In a pool robot, each front wheel turns half of a cleaning brush through this part. It takes motion from a toothed ring in the wheel, passes through the side of the frame and turns the brush core.

Distances in mm from the outer face of the frame's bearing boss, along the axis:
- Wheel ring: 68 internal teeth, module 2, 20° pressure angle, axis 48 away, from 0.5 to 9 outward. The wheel's web closes the space at 9.
- Frame: plain bore, 16.0 at the face, narrowing 0.6° a side, 20.6 long.
- Brush core: begins 21.1 inward, with a hexagonal socket 12.6 across flats at its mouth, narrowing 0.6° a side, 20 deep.
- A fixed-length rod, 7.94 across, runs through the middle and must turn freely.
- The brush must turn 3.4 times as fast as the wheel, at 70 rpm.
- If the brush jams, the wheel drive can put 1.6 N m into it.
- Runs in pool water with sand, without grease.
- 40,000 a year.

A ratio of 3.4 from 68 teeth gives 20 teeth, and the centres agree: 2 × (68 − 20)/2 = 48 mm.

Gear, journal and drive are one acetal moulding, because acetal runs wet without grease. The teeth are 7 mm wide, which leaves 1.5 mm to the wheel's web, and are thinned to give backlash for sand.

At 1.6 N m the tooth force is 1.6 / 0.020 = 80 N. Bending is 80 / (7 × 2 × 0.32) = 18 MPa, well within acetal.

The shank starts at 15.7 mm and tapers with the frame's bore, so the play stays at 0.3 mm across. Beyond it a 12.4 mm hexagon, 19 mm long, plugs into the core. Its end is chamfered to find the socket. The bore for the rod opens from both ends and clears it everywhere. The gear face is hollowed to a 3.5 mm web, so the rim does not sink.

The model, in CadQuery:

```python
"""Roller gear. Its shank runs in the side plate and plugs into the brush core.

z points outward from the inner face of the gear, which lies 0.5 outside the face of the frame's boss.
WHEEL_Y (that inner face) and CORE_END are measured from the middle of the robot.
"""

import math
import cadquery as cq

DRAFT = 0.6
WALL = 3.5
SIDES = (-1, 1)
MODULE, PRESSURE_ANGLE, BACKLASH = 2, 20, 0.4
ROLLER_TEETH = 20
ROLLER_GEAR_W = 7
WHEEL_Y = 158
CORE_END = 136.4
JOURNAL_D, HEX_AF, HEX_L = 15.6, 12.6, 19
ROD_BORE = 8.2


def slope(angle):
    return math.tan(math.radians(angle))


def polar(r, angle):
    return r * math.cos(math.radians(angle)), r * math.sin(math.radians(angle))


def turned(z, way, profile):
    """A solid of revolution from (radius, distance along way)."""
    points = [(r, z + way * h) for r, h in profile]
    return cq.Workplane("XZ").polyline(points).close().revolve(360, (0, 0, 0), (0, 1, 0))


def peg(z, way, d, length, draft=DRAFT):
    """A round pin or hole, d across at its start, that narrows along way; a negative draft widens it."""
    return turned(z, way, [(0, 0), (d / 2, 0), (d / 2 - length * slope(draft), length), (0, length)])


def bore(z, way, d, depth, lead=0.4, draft=0.0):
    """A hole with a lead-in chamfer at its mouth."""
    return turned(z, way, [(0, 0), (d / 2 + lead, 0), (d / 2, lead), (d / 2 - depth * slope(draft), depth), (0, depth)])


def gear_outline(teeth, z, thin, addendum=MODULE, dedendum=1.25 * MODULE):
    """Involute teeth, the first on +x, thinned by so much at the pitch circle."""
    pitch_r = MODULE * teeth / 2
    base_r = pitch_r * math.cos(math.radians(PRESSURE_ANGLE))
    involute = lambda r: math.sqrt(max(r / base_r, 1) ** 2 - 1) - math.acos(min(base_r / r, 1))
    half = lambda r: math.degrees((math.pi * MODULE / 2 - thin) / (2 * pitch_r) + involute(pitch_r) - involute(r))
    radii = (pitch_r - dedendum, pitch_r, pitch_r + addendum)
    flanks = [
        [cq.Vector(*polar(r, 360 * k / teeth + way * half(r)), z) for r in radii[::-way]]
        for k in range(teeth)
        for way in SIDES
    ]
    edges = []
    for k, flank in enumerate(flanks):
        edges.append(cq.Edge.makeThreePointArc(*flank))
        edges.append(cq.Edge.makeLine(flank[2], flanks[(k + 1) % len(flanks)][0]))
    return cq.Wire.assembleEdges(edges)


def gear(teeth, z0, z1, thin=BACKLASH / 2, draft=DRAFT, addendum=MODULE, dedendum=1.25 * MODULE):
    """A toothed disc at full size at z0, with draft toward z1."""
    loss = abs(z1 - z0) * slope(draft)
    outlines = [
        gear_outline(teeth, z0, thin, addendum, dedendum),
        gear_outline(teeth, z1, thin + 2 * loss, addendum - loss, dedendum + loss),
    ]
    return cq.Workplane(obj=cq.Solid.makeLoft(outlines, True))


UP = 1
DOWN = -1


def toothed_wheel(teeth, hub_d, width):
    """A moulded gear: rim and hub on a web at z = 0."""
    rim = MODULE * (teeth / 2 - 1.25) - 2.6
    recess = turned(WALL, UP, [(hub_d / 2, 0), (rim, 0), (rim + 0.2, width), (hub_d / 2 - 0.2, width)])
    return gear(teeth, 0, width).cut(recess)


def hexagon(af, z0, z1, draft=DRAFT):
    """A hexagon of af across flats at z0 that narrows toward z1."""
    across_corners = lambda size: 2 * size / math.sqrt(3)
    return (
        cq.Workplane("XY", origin=(0, 0, z0))
        .polygon(6, across_corners(af))
        .workplane(offset=z1 - z0)
        .polygon(6, across_corners(af - 2 * abs(z1 - z0) * slope(draft)))
        .loft(ruled=True)
    )


shoulder = CORE_END - WHEEL_Y
result = (
    toothed_wheel(ROLLER_TEETH, 14, ROLLER_GEAR_W)
    .union(peg(0, DOWN, JOURNAL_D + 0.1, -shoulder))
    .union(hexagon(HEX_AF - 0.2, shoulder, shoulder - HEX_L))
    .faces("<Z")
    .edges()
    .chamfer(0.6)
    .cut(bore(ROLLER_GEAR_W, DOWN, ROD_BORE + 0.2, ROLLER_GEAR_W, draft=DRAFT))
    .cut(bore(shoulder - HEX_L, UP, ROD_BORE + 0.8, HEX_L - shoulder, draft=DRAFT))
)
```
